The last gear of a toy car's gearbox also carries the wheel. Distances run outward from the gearbox's middle. A 15-tooth pinion (module 0.5, 20°, shift +0.2), 11.25 mm off the axis, spans 4.9 to 7.5 mm and must be slowed 2:1. The other gears end at 5.1 mm. The bearing is a 7.1 mm hole from 7.6 to 9.4 mm. A steel axle pin, round at 2.4 mm up to 5.3 mm and then 2 mm square, ends at 12 mm and must turn with the gear. The wheel's hub starts at 10.1 mm, with a 5.38 mm bore and flats 3.68 mm apart, narrowing by 0.8° a side after 5 mm. It seats at 18.4 mm, where a 2 mm thread-cutting screw enters 5.8 mm. The wheel carries 1.1 N at 24.7 mm and 0.08 N m when held, and turns at 200 rpm. 60,000 are needed yearly, for greased running.

Gear, journal and wheel shaft share one axis and one torque, so I mould them as one piece in acetal, which also runs well in the plastic bearing.

Thirty teeth with a shift of −0.2 suit the pinion. They are 2 mm wide, from 5.3 to 7.3 mm. A held wheel puts 80 / 7.5 = 10.7 N on them, about 10.7 / (2 × 0.5 × 0.3) = 36 MPa, which is acceptable for a brief stall.

A collar of 4.3 mm radius takes the thrust with 0.2 mm of play, and a 7 mm journal follows. The shaft beyond it is 5.4 mm with flats 3.7 mm apart, a 0.02 mm press in the hub. It is straight for 5 mm and then drafted like the bore.

The square seat is 0.02 mm tight over its last 5 mm and slightly open before that, so that the mould's pin draws out. The steel pin thus passes right through the bearing, where the overhung wheel bends the shaft most. Beyond it a 1.5 mm pilot takes the wheel screw.

CAD program (FreeCAD, mm):

```python
"""Output gear."""

import FreeCAD as App
import Part
from FreeCAD import Vector
from math import acos, cos, pi, radians, sin, tan

BEARING_Z = 7.6
JOURNAL_D = 7
MODULE, PRESSURE_ANGLE, BACKLASH = 0.5, radians(20), 0.1
LARGE_TEETH = 30
SMALL_SHIFT = 0.2
AXLE_D, AXLE_SIDE, AXLE_LENGTH = 2.4, 2, 24
OUTPUT_Z = (5.3, 7.3)  # foot and top of wheel
AXLE_SHOULDER = OUTPUT_Z[0]  # the axle pin is round up to here, and square beyond
SHAFT_PLAY = 0.2
COLLAR_R = 4.3
COLLAR_THICKNESS = 1.2
SHAFT_D, SHAFT_FLATS, SHAFT_SHOULDER, SHAFT_END = 5.4, 3.7, 9.9, 18.4  # the two-flat shaft of TT gear motors
PILOT_D = 1.5  # for the wheel screw
GRIP, RELIEF = 5, 0.8  # pressed seats are straight for this length, then drafted by this angle
PRESS = 0.02  # interference across the seats that drive by their flats; a wheel goes on and off with about 40 N


def polar(r, angle, z):
    return Vector(r * cos(angle), r * sin(angle), z)


def involute(angle):
    return tan(angle) - angle


def half_tooth(teeth, shift, r):
    """The angle that half an involute tooth takes up at radius r."""
    pitch_r = MODULE * teeth / 2
    base_r = pitch_r * cos(PRESSURE_ANGLE)
    thickness = MODULE * (pi / 2 + 2 * shift * tan(PRESSURE_ANGLE)) - BACKLASH / 2
    return thickness / (2 * pitch_r) + involute(PRESSURE_ANGLE) - involute(acos(min(base_r / r, 1)))


def gear_outline(teeth, shift, z):
    """A spur gear with a tooth on +x, at height z."""
    pitch_r = MODULE * teeth / 2
    root_r = pitch_r + MODULE * (shift - 1.25)
    tip_r = pitch_r + MODULE * (shift + 1)
    start_r = max(root_r, pitch_r * cos(PRESSURE_ANGLE))
    radii = [start_r, (start_r + tip_r) / 2, tip_r]
    halves = [half_tooth(teeth, shift, r) for r in radii]
    pitch = 2 * pi / teeth
    edges = []
    for i in range(teeth):
        middle = i * pitch
        rise = [polar(r, middle - half, z) for r, half in zip(radii, halves)]
        fall = [polar(r, middle + half, z) for r, half in zip(radii, halves)][::-1]
        root_in = polar(root_r, middle - halves[0], z)
        root_out = polar(root_r, middle + halves[0], z)
        root_next = polar(root_r, middle + pitch - halves[0], z)
        edges += [
            Part.LineSegment(root_in, rise[0]).toShape(),
            Part.Arc(*rise).toShape(),
            Part.LineSegment(rise[-1], fall[0]).toShape(),
            Part.Arc(*fall).toShape(),
            Part.LineSegment(fall[-1], root_out).toShape(),
            Part.Arc(root_out, polar(root_r, middle + pitch / 2, z), root_next).toShape(),
        ]
    return Part.Face(Part.Wire(edges))


def axle_square(less, z):
    """The axle pin's ends: four flats on the round wire, less an interference."""
    r = (AXLE_D - less) / 2
    half_flat = acos((AXLE_SIDE - less) / 2 / r)
    edges = []
    for i in range(4):
        middle = i * pi / 2
        start = polar(r, middle - half_flat, z)
        end = polar(r, middle + half_flat, z)
        following = polar(r, middle + pi / 2 - half_flat, z)
        edges.append(Part.LineSegment(start, end).toShape())
        edges.append(Part.Arc(end, polar(r, middle + pi / 4, z), following).toShape())
    return Part.Wire(edges)


def shaft_end():
    """Thrust collar, journal and two-flat shaft."""
    collar_top = BEARING_Z - SHAFT_PLAY
    collar = Part.makeCylinder(COLLAR_R, COLLAR_THICKNESS, Vector(0, 0, collar_top - COLLAR_THICKNESS))
    journal = Part.makeCylinder(JOURNAL_D / 2, SHAFT_SHOULDER - collar_top, Vector(0, 0, collar_top))

    r, flat = SHAFT_D / 2, SHAFT_FLATS / 2
    grip_end = SHAFT_SHOULDER + GRIP
    draft = (SHAFT_END - grip_end) * tan(radians(RELIEF))
    straight = Part.makeCylinder(r, GRIP, Vector(0, 0, SHAFT_SHOULDER))
    drafted = Part.makeCone(r, r - draft, SHAFT_END - grip_end, Vector(0, 0, grip_end))
    blank = straight.fuse(drafted)
    blank.rotate(Vector(0, 0, 0), Vector(0, 0, 1), 90)  # the seam goes where the flats are cut
    flats = Part.Face(Part.makePolygon([
        Vector(-2 * r, -flat, SHAFT_SHOULDER),
        Vector(-2 * r, flat, SHAFT_SHOULDER),
        Vector(-2 * r, flat, grip_end),
        Vector(-2 * r, flat - draft, SHAFT_END),
        Vector(-2 * r, draft - flat, SHAFT_END),
        Vector(-2 * r, -flat, grip_end),
        Vector(-2 * r, -flat, SHAFT_SHOULDER),
    ])).extrude(Vector(4 * r, 0, 0))

    shaft = collar.multiFuse([journal, blank.common(flats)]).removeSplitter()
    end_edges = [e for e in shaft.Edges if e.CenterOfMass.z > SHAFT_END - 0.001]
    return shaft.Solids[0].makeChamfer(0.3, end_edges)


def shaft_bore():
    """The square seat of the axle pin, and the pilot for a wheel screw beyond it."""
    straight = AXLE_LENGTH / 2 - GRIP
    draft = (straight - AXLE_SHOULDER) * tan(radians(RELIEF))
    seat = Part.Face(axle_square(PRESS, straight)).extrude(Vector(0, 0, GRIP))
    drafted = Part.makeLoft(
        [axle_square(PRESS - 2 * draft, AXLE_SHOULDER), axle_square(PRESS, straight)], True, True)
    pilot = Part.makeCone(
        PILOT_D / 2, PILOT_D / 2 + 0.08, SHAFT_END - AXLE_LENGTH / 2, Vector(0, 0, AXLE_LENGTH / 2))
    lead_in = Part.makeCone(AXLE_D / 2 + 0.1, AXLE_SIDE / 2 - 0.1, 0.5, Vector(0, 0, AXLE_SHOULDER))
    return seat.multiFuse([drafted, pilot, lead_in])


foot, top = OUTPUT_Z
gear = gear_outline(LARGE_TEETH, -SMALL_SHIFT, foot).extrude(Vector(0, 0, top - foot))
gear = gear.fuse(shaft_end()).removeSplitter()

result = gear.cut(shaft_bore()).removeSplitter()
Part.show(result)
```
